A pocket radio remote opens and closes a hand orthosis. Someone with one good hand uses it, and it hangs on a cord. Design its lower shell.

Datum: underside; x along the remote from its middle.
- Upper shell: egg-shaped, 49.6 x 29.4 mm at the joint, 7 mm up. Total height 14 mm.
- Circuit board: 0.8 mm thick, 2.4 mm inside the outline, upper face level with the joint, holes at x = ±19.3.
- Two countersunk 2 mm screws pass through shell and board into the upper shell.
- A coin cell, 20 mm across and 3.2 mm thick, needs room under the board. Children must not get at it without a tool.
- A slide switch lies at the edge, 228° round from the blunt end, counterclockwise from above: x = -11.3, y = -12.3, with the blunt end at +x.
- Cord: 2.2 mm.
- 100 a year.

The upper shell fixes the outline, so what remains is to hold the board, the cell and the cord in half an egg. Sintered PA12 does that without a mould, and its slightly rough skin is easy to grip.

The wall is 1.2 mm. Two posts of 4.6 mm rise to 6.2 mm, so the board on them ends level with the joint. That leaves 5 mm above the floor for the 3.2 mm cell. The screws run through the same posts: they clamp the board and close the case, and the cell can't be reached without a hex key. Their heads are sunk in the underside.

A thin lip stands 1.2 mm above the joint and locates the upper shell with 0.2 mm of play a side at the joint. The upper shell curves inward, so only 0.1 mm is left at the lip's top, too little for two sintered pieces. The lip's outside must lean in by 0.1 mm toward its top: that keeps 0.2 mm all the way up and leaves the lip 0.7 mm thick there. It is interrupted at the slide switch.

The cord's eye is a ring printed in one with the side wall. It leaves an opening of about 3.5 mm for the 2.2 mm cord and needs no extra fitting.

The model, in CadQuery:

```python
"""Remote base."""

import math
import cadquery as cq

PLAY, SLIDING_PLAY = 0.2, 0.3  # a side, between printed pieces that are pushed together, and that move
REMOTE_L, REMOTE_W, REMOTE_H, REMOTE_EGG, REMOTE_ROUND, REMOTE_WALL = 49.6, 29.4, 14, 0.13, 4.6, 1.2
REMOTE_BOARD_T = 0.8
REMOTE_SCREWS, REMOTE_POST_D = [(-19.3, 0), (19.3, 0)], 4.6  # clamp the board and keep the cell from children
SLIDER_ANGLE, LANYARD_ANGLE = 243, 128  # for egg_point, 0 at the blunt end; seen from the middle they are 228 and 145 degrees
SLIDE_TRAVEL = 1.5


def egg_point(angle, inset):
    c, s = math.cos(math.radians(angle)), math.sin(math.radians(angle))
    return (REMOTE_L / 2 - inset) * c, (REMOTE_W / 2 * (1 + REMOTE_EGG * c) - inset) * s


def egg(inset, z):
    points = [cq.Vector(*egg_point(a, inset), z) for a in range(0, 360, 15)]
    return cq.Wire.assembleEdges([cq.Edge.makeSpline(points, periodic=True, parameters=list(range(25)))])


def egg_plate(inset, z, height):
    return cq.Workplane("XY").add(egg(inset, z)).toPending().extrude(height)


def on_remote(angle, z):
    """A place on the remote's outline, with y pointing inward."""
    (x0, y0), (x1, y1) = egg_point(angle - 1, 0), egg_point(angle + 1, 0)
    return cq.Location((*egg_point(angle, 0), z), (0, 0, math.degrees(math.atan2(y1 - y0, x1 - x0))))


def pebble_half(side, wall=0):
    turns = [math.radians(a) for a in range(15, 91, 15)]
    sections = [egg(wall + REMOTE_ROUND * (1 - math.sin(a)), REMOTE_H / 2 + side * (REMOTE_H / 2 - wall) * math.cos(a) / math.cos(turns[0])) for a in turns]
    return cq.Workplane(obj=cq.Solid.makeLoft(sections))


SLIDER = on_remote(SLIDER_ANGLE, REMOTE_H / 2)
LANYARD_EYE = on_remote(LANYARD_ANGLE, 4) * cq.Location((0, -1.2, 0))
REMOTE_HEADS = cq.Workplane(cq.Plane((0, 0, SLIDING_PLAY), (1, 0, 0), (0, 0, -1)))

middle = REMOTE_H / 2

# the lip
slider_gap = (
    cq.Workplane("XY")
    .box(10, 8, 3, centered=(True, True, False))
    .val()
    .moved(SLIDER * cq.Location((SLIDE_TRAVEL / 2, 0, 0)))
)
lip = (
    egg_plate(0.7, middle - 1.5, 1.2)
    .union(egg_plate(REMOTE_WALL + PLAY, middle - 1, 2.2))
    .cut(egg_plate(REMOTE_WALL + 1, middle - 2, 5))
    .cut(cq.Workplane(obj=slider_gap))
)

posts = (
    cq.Workplane("XY", origin=(0, 0, 1))
    .pushPoints(REMOTE_SCREWS)
    .circle(REMOTE_POST_D / 2)
    .extrude(middle - REMOTE_BOARD_T - 1)
)

base = (
    pebble_half(-1)
    .union(cq.Workplane(obj=cq.Solid.makeTorus(3.3, 1.4).moved(LANYARD_EYE)))
    .cut(pebble_half(-1, REMOTE_WALL))
    .union(lip)
    .union(posts)
    .cut(REMOTE_HEADS.pushPoints(REMOTE_SCREWS).circle(2).extrude(1))
    .copyWorkplane(REMOTE_HEADS)
    .pushPoints(REMOTE_SCREWS)
    .cskHole(2 * 1.15, 2 * 2, 90)
)

result = base
```
